Background: an oil-filled screw actuator steers an underwater vehicle's thruster. Its front housing guides and seals the push rod.

Requirements, from the shoulder where it meets the motor block, z forward:

- Block: 32 mm outside. Its nose has an O-ring on a 29 mm land as far as 5.5 mm, an M28 x 1 thread from 7.5 to 12.5 mm, and ends at 15.5 mm.
- A loose stop washer, 24 x 2.5 mm (ISO 7092, so 2.3 to 2.7 mm thick), lies on the nose and must stay there.
- Rod: 12 mm, with a head of 19 mm that ends at z = 46.8 mm amidships. It moves 10.8 mm in, and must be stopped after 14.8 mm out, at up to 590 N.
- The rod's joint comes back to z = 86 mm.
- A bracket passes 18 mm from the axis.
- Oil 0.3 bar above the sea; salt water.
- 50 a year.

All the working surfaces are round and share one axis, so the tube is turned from aluminium 6061-T6 and hard anodised. The mouth has a lead-in, a 29 mm land for the block's O-ring and the M28 x 1 thread. Behind them a recess 24.2 mm wide traps the stop washer. Its floor lies at z = 18.25 mm, 2.75 mm past the block's nose, so a washer of 2.3 to 2.7 mm has 0.05 to 0.45 mm of play. With the floor at z = 18.05 mm, which suits a washer of exactly 2.5 mm, one of 2.7 mm would hold the tube's shoulder 0.15 mm off the block.

The rod's head runs in a 20 mm bore. That bore ends at z = 61.6 mm, exactly 14.8 mm past the head, so its shoulder is the outer stop. At 590 N it sees about 3.5 MPa.

The last 11 mm guide the rod in a 12.08 mm hole, with a groove whose floor lies 1.6 mm from the rod, for an O-ring of 2 mm cord: a squeeze of a fifth. Oil and sea nearly balance, so 2.5 mm of wall is plenty, and the outside drops from 32 to 25 mm. The tube is 72.6 mm long and stays clear of the rod's joint.

The part in CadQuery (millimetres):

```python
"""Actuator tube. Here z counts from the actuator's rear pin: the shoulder that meets the block, z = 0 in the requirements, lies at z = 84.5."""

import cadquery as cq

RELIEF_L = 2.5
TUBE_R = 16
ACT_THREAD = 28
ACT_LAND = 29
JOINT_AT, JOINT_FLANGE, JOINT_LAND, JOINT_L, BLOCK_NOSE = 82.5, 4, 5.5, 12.5, 100
ROD_IN = 10.8
ROD_OUT = 14.8
STOP_D = 24
STOP_T = 2.5
NUT_AT = BLOCK_NOSE + STOP_T + ROD_IN
NUT_FLANGE = 2
ROD_D = 12
ROD_HEAD_L = 16
GUIDE_D = 20
GLAND_L = 11
GLAND_AT = NUT_AT + NUT_FLANGE + ROD_HEAD_L + ROD_OUT

TUBE_MOUTH = JOINT_AT + JOINT_FLANGE / 2


def socket(mouth, way):
    """From the mouth inward: a lead-in, the O-ring's land, the M28 x 1 thread and its relief."""
    land, thread = ACT_LAND / 2, ACT_THREAD / 2
    return [(r, mouth + way * z) for r, z in ((land + 0.4, 0), (land, 1), (land, JOINT_LAND + 0.5), (thread, JOINT_LAND + 1), (thread, JOINT_L + 0.5), (thread + 0.2, JOINT_L + 0.5), (thread + 0.2, JOINT_L + 0.5 + RELIEF_L))]


ROD_SEAL_AT = GLAND_AT + GLAND_L - 4

inside, rod, slim, end = socket(TUBE_MOUTH, 1), ROD_D / 2 + 0.04, GUIDE_D / 2 + 2.5, GLAND_AT + GLAND_L
seal = [(rod, ROD_SEAL_AT - 1.325), (ROD_D / 2 + 1.6, ROD_SEAL_AT - 1.325), (ROD_D / 2 + 1.6, ROD_SEAL_AT + 1.325), (rod, ROD_SEAL_AT + 1.325)]
stop = [(inside[-1][0], BLOCK_NOSE + 0.15), (STOP_D / 2 + 0.1, BLOCK_NOSE + 0.15), (STOP_D / 2 + 0.1, BLOCK_NOSE + STOP_T + 0.25), (GUIDE_D / 2, BLOCK_NOSE + STOP_T + 0.25)]  # the washer may be 0.2 thicker than STOP_T

result = (
    cq.Workplane("XZ")
    .polyline([*inside[:-1], *stop, (GUIDE_D / 2, GLAND_AT), (rod, GLAND_AT), *seal, (rod, end - 0.5), (rod + 0.5, end),
               (slim - 1.5, end), (slim, end - 1.5), (slim, BLOCK_NOSE + 8), (TUBE_R, BLOCK_NOSE + 4.5), (TUBE_R, TUBE_MOUTH)])
    .close()
    .revolve(360, (0, 0, 0), (0, 1, 0))
)
```
